- Clamps a turbocharger's aluminium compressor wheel on its shaft.
- Datum: the wheel's flat nose, 9.5 mm across, with a 5 mm bore.
- The shaft has an M4.5 x 0.75 left-hand thread, with full thread to 6.7 mm beyond the datum.
- Tightening torque is 4.5 N m, from the front, with a socket; this pulls with about 5,000 N.
- The rotor turns at 145,000 rpm, clockwise seen from the nut, in the intake air.
- Quantity: 20,000 a year.

The soft aluminium under the nut sets its shape. A bare 7 mm hexagon would press on about 23 mm² outside the wheel's bore, or 220 MPa. A round collar of 8.2 mm gives 33 mm² and 150 MPa, and still lies within the nose's flat.

The nut is 4.5 mm high, one thread diameter, and all of it engages full thread. The 7 mm hexagon takes an ordinary socket and adds little mass to a fast rotor. Its outer corners are bevelled.

The shape has no undercut, so it can be cold-formed from 23MnB4 wire, pierced and tapped left-hand, then hardened and tempered. That is the cheap way to make 20,000 a year.

The part in CadQuery (millimetres):

```python
"""Shaft nut."""

import math

import cadquery as cq

THREAD = 4.5
NUT_AF, NUT_H, NUT_COLLAR_D, NUT_COLLAR_H = 7, 4.5, 8.2, 1.3

# for a 7 mm socket
nut = cq.Workplane("XY").polygon(6, NUT_AF / math.cos(math.pi / 6)).extrude(NUT_H)
collar = cq.Workplane("XY").circle(NUT_COLLAR_D / 2).extrude(NUT_COLLAR_H)
cone = (
    cq.Workplane("XZ")
    .polyline([(0, 0), (NUT_AF / 2 + NUT_H, 0), (NUT_AF / 2, NUT_H), (0, NUT_H)])
    .close()
    .revolve(360, (0, 0, 0), (0, 1, 0))
)
bore = cq.Workplane("XY").circle(THREAD / 2).extrude(NUT_H)

result = nut.union(collar).intersect(cone).cut(bore)
```
